Two toothed sectors close the fingers of a robot's gripper, and this worm drives both. It lies midway between them, 15 mm from each sector's axis. They have 25 teeth of module 0.8 with tips at 10.8 mm radius, and will be cut to suit the worm's lead. Measured from the sectors' common centre plane along the worm, bearings of 6 × 17 × 6 mm lie from 11 to 17 mm on each side. The gearmotor gives 0.8 Nm at most, through a tang 1.95 mm thick that reaches 3.3 mm past the outer face of one bearing. A full grip asks 6 Nm on the two sectors together, which is 600 N along the worm, and must hold with the power off. It runs in grease; one per gripper, 200 a year.

Holding without power decides the thread. With a 10 mm pitch diameter, a single start of module 0.8 has a lead angle of 4.6°, shallow enough for greased steel to lock. It also gives 25:1, so at an efficiency of 0.43 the motor supplies 6 / 25 / 0.43 = 0.56 Nm of its 0.8.

The sectors' tips leave the thread √(10.8² − 9.2²) = 5.7 mm from the middle. The thread is full to 5.6 mm each way, then bevelled down to the shoulders by 7.5 mm so that no feather edge is left.

I turn it from 16MnCr5 bar, and have it case-hardened 0.3 mm deep to 60 HRC once the thread and the slot are cut. The sectors' helical teeth touch the thread at only a point each, where a full grip presses with about 2,700 MPa; tempered 42CrMo4, which yields at 900 MPa, would start to dent at about 1.6 × 900 = 1,440. The hard case yields at about 2,000 MPa, and so bears about 1.6 × 2,000 = 3,200; the shear is highest about 0.1 mm down, well inside it. The journals are turned 0.2 mm over size and ground after hardening; the model below shows them finished. The shoulders are 7.8 mm, just under the thread's root, and pass the 600 N to a bearing's inner ring at about 31 MPa. The journals are 6.01 mm, for a light press.

A slot 2 mm wide and 3.5 mm deep across one end takes the motor's tang, so the worm slides off the motor endways.

The model, in build123d:

```python
"""Grip worm, of 16MnCr5 case-hardened 0.3 deep to 60 HRC."""

from math import pi, radians, tan
from build123d import *

GRIP_BEARING = (6, 17, 6)
WORM_HALF = 7.5
WORM_BACKLASH = 0.06
WORM_SHOULDER = 11
GRIP_MODULE = 0.8
GRIP_WORM_D = 10
GRIP_WORM_END, GRIP_JOURNAL = WORM_SHOULDER + GRIP_BEARING[2], GRIP_BEARING[0] + 0.01  # the journal is m6


def outline(*corners):
    """A polygon through corners (x, y) or (x, y, radius)."""
    with BuildSketch() as sketch:
        Polygon(*(c[:2] for c in corners), align=None)
        for x, y, radius in (c for c in corners if len(c) > 2 and c[2] > 0):
            fillet(sketch.vertices().sort_by_distance((x, y, 0))[0], radius)
    return sketch.sketch


def oblong(x0, x1, y0, y1, radius=0):
    return outline((x0, y0, radius), (x1, y0, radius), (x1, y1, radius), (x0, y1, radius))


AXES = {"X": Vector(1, 0, 0), "Y": Vector(0, 1, 0), "Z": Vector(0, 0, 1)}


def plane_at(axis, a):
    return {"X": Plane.YZ.offset(a), "Y": Plane.XZ.offset(-a), "Z": Plane.XY.offset(a)}[axis]


def pad(sketch, a, b, axis="Z", mode=Mode.ADD):
    extrude(plane_at(axis, a) * sketch, amount=abs(b - a), dir=AXES[axis] * (1 if b > a else -1), mode=mode)


def pocket(sketch, a, b, axis="Z"):
    pad(sketch, a, b, axis, Mode.SUBTRACT)


def spun(*corners, mode=Mode.ADD):
    """Revolves the corners (r, z) about z."""
    revolve(Plane.XZ * outline(*corners), Axis.Z, mode=mode)


def worm_thread(module, pitch_d):
    """Cuts a right-hand single start whose tooth stands on +y at z = 0."""
    lead, flank = pi * module, tan(radians(20))
    root, top = pitch_d / 2 - 1.25 * module, pitch_d / 2 + module + 0.3
    gap = lambda r: lead / 4 + WORM_BACKLASH / 2 + (r - pitch_d / 2) * flank
    section = Plane.XZ * outline((root, -gap(root)), (top, -gap(top)), (top, gap(top)), (root, gap(root)))
    turn = Solid.sweep(section.face(), Wire(Edge.make_helix(lead, lead, pitch_d / 2)), is_frenet=True)
    count = int(WORM_HALF / lead) + 2
    for k in range(-count, count):
        add(Pos(0, 0, (k + 0.25) * lead) * turn, mode=Mode.SUBTRACT)


def worm_blank(module, pitch_d, shoulder_d, journal, end):
    """The thread's ends are bevelled down to the shoulders, so that they leave no feather edge."""
    tip, shoulder, seat = pitch_d / 2 + module, shoulder_d / 2, journal / 2
    half = [(tip, WORM_HALF - tip + shoulder), (shoulder, WORM_HALF), (shoulder, WORM_SHOULDER), (seat, WORM_SHOULDER), (seat, end - 0.3),
            (seat - 0.3, end), (0, end)]
    with BuildPart() as blank:
        spun(*half, *((r, -z) for r, z in reversed(half)))
    return blank.part


def grip_worm_blank(to_grind=0):
    """to_grind: left on the journals' diameter until the worm is hardened."""
    return worm_blank(GRIP_MODULE, GRIP_WORM_D, 7.8, GRIP_JOURNAL + to_grind, GRIP_WORM_END)


with BuildPart() as worm:
    add(grip_worm_blank())
    worm_thread(GRIP_MODULE, GRIP_WORM_D)
    pocket(oblong(-1, 1, -5, 5), GRIP_WORM_END, GRIP_WORM_END - 3.5)  # takes the motor's tang

result = worm.part
```
